Close the left side of a power assist's drive arm against rain and fingers.

Datum: middle of the wheel's axle, z up the arm, x to its front, y outward, in mm. The arm leans back 33°.

- A side plate's outer face is at y 59, with M2.5 threads at (x, z) -43.5, 237.5 and -38, 150.
- Middle covers end at y 40.85. Their outline, to be carried on, has its front at x 60.5, its belly near x -128 and its top at z 343. The lower end is rounded at 45 about the axle.
- A front collar takes the corner ahead of x 42.5, above a line that falls from z 230 there to z 217.5 at the front. The battery's head lies above a curve from 53, 248 to 17, 295.
- Pivot at -57.5, 300: a 20 shaft, a 30 bush flange up to y 60.5, and a fixed lug at y 63.
- A rubber axle cap with a 26 neck sits at 0, 0.
- The battery slides down inside. Its sprung 7 mm button, at 22.5, 282.5, latches in this cover with 19 N and has a 3 stroke.

200 a year.

The cover is a large curved shell with few loads, and 200 a year would not repay a mould. It is printed in PA12 and painted. It is built leaning 33°, as in use, which is also how it fits the printer.

The wall is 2.5, from y 59.5 to 62, so it clears the plate by 0.5. Two countersunk M2.5 screws pull it down on short pads that fill this gap. Its edge stands at y 41.15, which leaves an even 0.3 seam to the middle covers.

At the pivot a pad of 28 stands out to y 62.8, 0.2 short of the lug. Behind it a 30.6 recess takes the bush's flange. A 26.4 hole holds the axle cap's neck.

The battery's button snaps into a 7.5 hole, and the hole's edge carries the 19 N. Outside, a dish 17 wide and 1.8 deep lets a finger push the button in. Inside, the wall is thinned above the hole and ramps back to full thickness, which presses the button in as the battery slides down.

The wall stays closed at -33, 314, over a screw of the carry handle. The screw lies flush in the plate and needs no room, and a 6 hole there would let rain run in behind the cover.

CAD program (FreeCAD, mm):

```python
"""Left cover. It is drawn with z up the arm, from the middle of the axle; the last step leans it back 33 degrees about the axle."""

import math

import FreeCAD as App
import Part
from FreeCAD import Vector

LEAN = 33  # the arm's front face, from upright
PIVOT = (-57.5, 300)
WALL = 2.5
SEAM = 0.15  # half the gap between two covers
ARM_HALF, CENTRE_HALF = 62, 41  # side faces; seams of the covers between them
FRONT_X, CREASE_X, FRONT_HALF = 60.5, 42.5, 44  # front face, and the facets beside it
FACET_R = (8, 7)
TIP_R = 45
HEAD_R, BROW_R, BROW_ANGLE = 42.5, 56, 112  # the head's two arcs meet at this angle
TOP_Z, TOP_REAR_X, TOP_FRONT_X, TOP_EDGE_Z = 294.5, 6, 44, 282.5  # the battery's crown
CHEEK_Z = 97  # the cheeks are open below this
NECK = [(-104, 290), (-113, 291)]
BELLY = [(-131, 244, 25), (-77.5, 156, 60), (-77, 117, 15), (-88, 103, 3), (-68, 73, 80)]  # x, z, radius
CREASE = [(-44.5, -20), (-57.5, 168), (-137, 308.5)]  # the rear bevel starts here
CREASE_R, BEVEL_SLOPE = 60, 0.32
BATTERY_SEAM = [(64, 242), (53, 248), (46.5, 255), (41, 263.5), (36.5, 275), (33, 286), (27, 291.5), (17, TOP_Z + 0.5)]
COLLAR_Z = 217.5
COLLAR_SIDE_Z = 230
CAP_D = 31
BUTTON_AT, BUTTON_D, BUTTON_DISH, DISH_DEEP = (22.5, 282.5), 7, 17, 1.8
COVER_SCREWS = [(-43.5, 237.5), (-38, 150)]
PLATE_Y, PLATE_T = 54, 5
SHAFT_D = 20
X, Y, Z = Vector(1, 0, 0), Vector(0, 1, 0), Vector(0, 0, 1)
CLEAR = {2.5: 2.9, 3: 3.4, 4: 4.5, 5: 5.5, 6: 6.6}
SINK = 2.24  # ISO 10642 head, in diameters


def polar(radius, angle, centre=(0, 0)):
    return (centre[0] + radius * math.cos(math.radians(angle)), centre[1] + radius * math.sin(math.radians(angle)))


def rounded(*corners):
    """Edges from the first to the last of corners (x, y) or (x, y, radius)."""
    points = [Vector(c[0], c[1], 0) for c in corners]
    edges = []
    start = points[0]
    for i in range(1, len(points) - 1):
        corner = points[i]
        if len(corners[i]) == 2:
            edges.append(Part.makeLine(start, corner))
            start = corner
            continue
        r = corners[i][2]
        back = (points[i - 1] - corner).normalize()
        ahead = (points[i + 1] - corner).normalize()
        half = back.getAngle(ahead) / 2
        first = corner + back * (r / math.tan(half))
        last = corner + ahead * (r / math.tan(half))
        middle = corner + (back + ahead).normalize() * (r / math.sin(half) - r)
        edges.append(Part.makeLine(start, first))
        edges.append(Part.Arc(first, middle, last).toShape())
        start = last
    edges.append(Part.makeLine(start, points[-1]))
    return edges


def outline(*corners):
    """A face through corners (x, y) or (x, y, radius); the first one is sharp."""
    return Part.Face(Part.Wire(rounded(*corners, corners[0])))


def slab(face, y0, y1):
    """Extrudes a face in (x, z) from y0 to y1."""
    return face.rotated(Vector(0, 0, 0), X, 90).translated(Y * y0).extrude(Y * (y1 - y0))


def layer(face, z0, z1):
    """Extrudes a face in (x, y) from z0 to z1."""
    return face.translated(Z * z0).extrude(Z * (z1 - z0))


def block(xs, ys, zs):
    return Part.makeBox(xs[1] - xs[0], ys[1] - ys[0], zs[1] - zs[0], Vector(xs[0], ys[0], zs[0]))


def post(origin, way, d, length):
    return Part.makeCylinder(d / 2, length, Vector(*origin), way)


BROW_AT = polar(HEAD_R - BROW_R, BROW_ANGLE, PIVOT)
MOUTH_Z = 272  # the bay is open to the side covers above this


def arm_side():
    """The arm seen from the side."""
    front = rounded(
        (TIP_R, 0),
        (FRONT_X, CHEEK_Z),
        (FRONT_X, TOP_EDGE_Z, 3),
        (TOP_FRONT_X, TOP_Z, 4),
        (TOP_REAR_X, TOP_Z),
        polar(BROW_R, 20, BROW_AT),
    )
    brow = Part.makeCircle(BROW_R, Vector(*BROW_AT, 0), Z, 20, BROW_ANGLE)
    head = Part.makeCircle(HEAD_R, Vector(*PIVOT, 0), Z, BROW_ANGLE, 170)
    rear = rounded(polar(HEAD_R, 170, PIVOT), *NECK, *BELLY, (-TIP_R, 0))
    tip = Part.makeCircle(TIP_R, Vector(0, 0, 0), Z, 180, 360)
    return Part.Face(Part.Wire([*front, brow, head, *rear, tip]))


def arm_section(depth=0):
    """The arm seen along its length, depth under the skin."""
    knee = depth * math.tan(math.radians(22.5))
    half = [
        (-150, ARM_HALF - depth),
        (CREASE_X - knee, ARM_HALF - depth, FACET_R[0] - depth),
        (FRONT_X - depth, FRONT_HALF - knee, FACET_R[1] - depth),
    ]
    return outline(*half, *[(x, -y, *r) for x, y, *r in reversed(half)])


def bevel(depth):
    """What the rear bevel takes off the +y side."""
    crease = Part.Wire(rounded(CREASE[0], (*CREASE[1], CREASE_R), CREASE[2]))
    path = crease.rotated(Vector(0, 0, 0), X, 90).translated(Y * (ARM_HALF - depth))
    run = Vector(CREASE[1][0] - CREASE[0][0], 0, CREASE[1][1] - CREASE[0][1])
    rearward = run.cross(Y).normalize()
    start = Vector(CREASE[0][0], ARM_HALF - depth, CREASE[0][1])
    corners = [(5 * BEVEL_SLOPE, -5), (-50 * BEVEL_SLOPE, 50), (5, 50), (5, -5)]
    points = [start + Y * out + rearward * back for out, back in corners]
    return path.makePipeShell([Part.makePolygon(points + points[:1])], True, False)


def skin(depth=0):
    """The +y half of the arm's outer body; with depth, the room inside it, which is open at the cheeks."""
    if depth:
        body = slab(arm_side().makeOffset2D(-depth), 0, ARM_HALF - depth)
        cheeks = outline((-100, -60), (70, -60), (70, CHEEK_Z), (0, CHEEK_Z), (-100, BELLY[3][1] + 2))
        body = body.fuse(slab(cheeks, 0, ARM_HALF - depth)).removeSplitter()
    else:
        body = slab(arm_side(), 0, ARM_HALF)
        rim = [e for e in body.Edges if e.CenterOfMass.y > ARM_HALF - 1 and e.CenterOfMass.z > TOP_Z + 1]
        body = body.makeFillet(2, rim)
    body = body.common(layer(arm_section(depth), -70, 350)).removeSplitter()
    return body.cut(bevel(depth)).removeSplitter()


def above_seam(drop=0):
    """What the battery's head takes of the skin."""
    seam = [Vector(x - drop, z - drop, 0) for x, z in BATTERY_SEAM]
    curve = Part.BSplineCurve()
    curve.interpolate(seam)
    rest = Part.makePolygon([seam[-1], Vector(seam[-1].x, 310, 0), Vector(70, 310, 0), Vector(70, seam[0].y, 0), seam[0]])
    return Part.Face(Part.Wire([curve.toShape(), *rest.Edges]))


def above_collar(drop=0):
    slope = (COLLAR_SIDE_Z - COLLAR_Z) / (FRONT_X - 1 - CREASE_X)
    return outline(
        (70, COLLAR_Z - drop),
        (FRONT_X - 1, COLLAR_Z - drop),
        (CREASE_X - drop, COLLAR_SIDE_Z + (slope - 1) * drop),
        (CREASE_X - drop, 300),
        (70, 300),
    )


def side_shell():
    inner = ARM_HALF - WALL
    cover = skin().cut(skin(WALL))
    cover = cover.cut(block((-150, 80), (-70, CENTRE_HALF + SEAM), (-60, 360)))
    cover = cover.cut(block((TOP_REAR_X, 70), (0, inner), (MOUTH_Z, 300)))  # the battery's mouth
    cover = cover.cut(slab(above_seam(SEAM), 0, 70))
    cover = cover.cut(slab(above_collar(SEAM), 0, 70)).removeSplitter()
    cover = cover.fuse(post((PIVOT[0], ARM_HALF, PIVOT[1]), Y, 28, 0.8)).removeSplitter()  # thrust pad
    cover = cover.cut(post((PIVOT[0], inner, PIVOT[1]), Y, 30.6, 1))
    cover = cover.cut(post((PIVOT[0], inner, PIVOT[1]), Y, SHAFT_D + 0.6, 5))
    cover = cover.cut(post((0, inner, 0), Y, CAP_D - 4.6, 5))
    for x, z in COVER_SCREWS:
        cover = cover.fuse(post((x, inner, z), -Y, 10, inner - PLATE_Y - PLATE_T)).removeSplitter()
    r, head_r = CLEAR[2.5] / 2, SINK * 2.5 / 2
    for x, z in COVER_SCREWS:
        cover = cover.cut(post((x, ARM_HALF, z), -Y, 2 * r, 3))
        cover = cover.cut(Part.makeCone(head_r, r, head_r - r, Vector(x, ARM_HALF, z), -Y))
    button = Vector(BUTTON_AT[0], ARM_HALF, BUTTON_AT[1])
    cover = cover.cut(post(button, -Y, BUTTON_D + 0.5, WALL))
    cover = cover.cut(Part.makeCone(BUTTON_DISH / 2, BUTTON_D / 2 + 0.25, DISH_DEEP, button, -Y))  # finger dish
    ramp = [(inner, BUTTON_AT[1] + 5), (inner + 1.7, BUTTON_AT[1] + 9), (inner + 1.7, TOP_Z + 1), (inner, TOP_Z + 1)]
    points = [Vector(BUTTON_AT[0] - BUTTON_D / 2 - 1, y, z) for y, z in ramp]
    face = Part.Face(Part.makePolygon(points + points[:1]))
    cover = cover.cut(face.extrude(X * (BUTTON_D + 2)))  # leads the button in
    return cover.removeSplitter()


result = side_shell().rotated(Vector(0, 0, 0), Y, -LEAN)
Part.show(result)
```
